- Horizontal members that tie the front and rear frames of a stand. The stand carries a vacuum machine of at most 550 kg.
- Each end meets the flat side of a 50 × 50 mm steel tube. The two sides face each other 660 mm apart. Datum: the front one.
- Two of the seven also carry the growth chamber. On top of each stand two posts of 50 × 50 mm tube, centred 110 and 590 mm from the datum. One of the two also takes a cable tray's light post, at 350 mm.
- Worst load: the machine rocks and only two of the four posts bear. One post then presses with 550 × 9.81 / 2 = 2.7 kN.
- Three others lie at deck height, level with the 50 mm rails around them, under steel sheet.
- Indoor air.
- 70 a year.

The hardest-worked rail has a post 110 mm from its end. There 2.7 kN × 110 × 550 / 660 gives 248 N m. A 50 × 50 × 3 mm box tube has a section modulus of about 7,900 mm³, so it sees 31 MPa. S235 yields at 235 MPa, so one section serves all seven places.

The 50 mm width matters more than the strength. Posts stand on the rail edge to edge, and the deck lies flat across rails of equal height.

Mild steel tube is cheap and welds easily, and nothing here touches the vacuum. Each rail is sawn square to 660 mm, because both ends land on flat tube walls.

Those walls close the tube once it is welded all round. A 4 mm hole, 40 mm from one end, lets the heated air out. Without it, the air would blow through the last of the weld. The hole faces down, so dust does not fall in.

CAD program (OpenSCAD, mm):

```openscad
// Cross rail.

$fn = 96;

STAND_Y0 = -400;
STAND_Y1 = 360;
BOX = 50;
BOX_WALL = 3;
BOX_R = 5;
WELD_VENT = 4;  // hole in each closed tube
WELD_VENT_Z = 40;
ALONG_Y = [-90, 0, 0];

module rounded_square(side, radius) {
    offset(r = radius)
        square(side - 2 * radius, center = true);
}

module box_tube(length, side = BOX, wall = BOX_WALL, radius = BOX_R) {
    linear_extrude(height = length)
        difference() {
            rounded_square(side, radius);
            rounded_square(side - 2 * wall, radius - wall);
        }
}

// Both ends are welded shut. The rail is drawn on end: z runs from the datum to the rear,
// and +y, where the vent is, faces down in the stand.
module closed_tube(length, side) {
    difference() {
        box_tube(length);
        translate([0, 0, WELD_VENT_Z])
            rotate(side)
                cylinder(d = WELD_VENT, h = BOX);
    }
}

module cross_rail() {
    closed_tube(STAND_Y1 - STAND_Y0 - 2 * BOX, ALONG_Y);
}

cross_rail();
```
